We need a retaining cap for the outer end of the idler hub on a radio-controlled tracked dumper that runs in wet sand. Take the hub's outer end face and its axis as datum. The face is 21.4 mm across and has two M2 threads, 3 mm deep, opposite each other on a radius of 8.7 mm. An 11 mm bearing sits flush in the middle. Its outer ring turns with the hub; its inner ring, 6.9 mm across, stands still. So does the shaft's nut, which begins 0.1 mm outside the face, measures 8.1 mm over its corners and is fitted before the cap. The cap must stop the bearing's outer ring from creeping out. Wheel thrust goes through other shoulders, so allow 10 N. Two a machine, 400 a year.

The cap has to touch the outer ring and nothing that stands still. A 10 mm hole does both: it overlaps the 11 mm ring by 0.5 mm all round and passes the nut's corners with almost 1 mm to spare, so the cap goes on over the tightened nut.

A flat disc is enough for 10 N. It is laser-cut from 1.52 mm mild steel, tumbled to take off the burr, and painted against the wet. With an M2 × 4 screw, 2.5 mm of thread reaches into the 3 mm hole.

The outside is 22.4 mm, half a millimetre beyond the hub's edge. That leaves 1.35 mm of metal outside each 2.3 mm screw hole, where a disc flush with the hub would leave 0.85 mm.

The part in CadQuery (millimetres):

```python
"""Idler cap."""

import cadquery as cq

T15 = 1.52
CLEAR = {1.6: 1.9, 2: 2.3, 2.5: 2.9, 3: 3.4}
IDLER_CAP_D = 21.4
IDLER_SCREW_R = 8.7

result = (
    cq.Workplane("XY")
    .circle((IDLER_CAP_D + 1) / 2)
    .circle(10 / 2)
    .extrude(T15)
    .cut(
        cq.Workplane("XY")
        .polarArray(IDLER_SCREW_R, 0, 360, 2)
        .circle(CLEAR[2] / 2)
        .extrude(T15)
    )
)
```
